Barrel for a pneumatic cylinder, in which a piston seal made for a 63 mm bore slides at about 300 mm/s. Measured from either end of the barrel:
- A cover seats on the end face, and its 62.9 mm spigot reaches 8.5 mm in. An O-ring, 2 mm cord, sits in the spigot between 3.5 and 6.2 mm.
- The two cover seats are 91 mm apart.
- Four tie rods outside leave a free circle of 72 mm and clamp the barrel with 15 kN in all.
- Working pressure is 10 bar, proof pressure 15 bar.
- The seals must go in without being cut.
- 12,000 a year.

Drawn 6063-T6 cylinder tube, 63 inside and 68 outside, needs only sawing to 91 mm, facing and finishing. The 2.5 mm wall carries 1.5 × 63 / 5 = 19 MPa at proof pressure and leaves 2 mm to the tie rods.

Each end opens to 64.2 mm over a 2 mm long cone, which squeezes the seals gradually as they enter. The cone ends before the O-ring's place at 3.5 mm, so the ring seals on the full bore. The end face that remains is 395 mm², and the clamping load puts 38 MPa on it. The bore is honed, hard anodised and polished for the sliding seal.

The part in OpenSCAD (millimetres):

```openscad
// Tube. z = 0 is the middle of its length, so the ends lie at z = -45.5 and 45.5.

$fn = 192;

BORE = 63;
TUBE_D = 68;
TUBE_L = 91;
TUBE_LEAD_D = 64.2;  // lead-in for the seals
TUBE_LEAD_L = 2;

// A body of revolution about z, from [diameter, z] corners.
module turned(profile) {
    rotate_extrude()
        polygon([for (p = profile) [p[0] / 2, p[1]]]);
}

module tube() {
    end = TUBE_L / 2;
    lead = TUBE_L / 2 - TUBE_LEAD_L;
    turned([
        [TUBE_D, -end],
        [TUBE_D, end],
        [TUBE_LEAD_D, end],
        [BORE, lead],
        [BORE, -lead],
        [TUBE_LEAD_D, -end]
    ]);
}

tube();
```
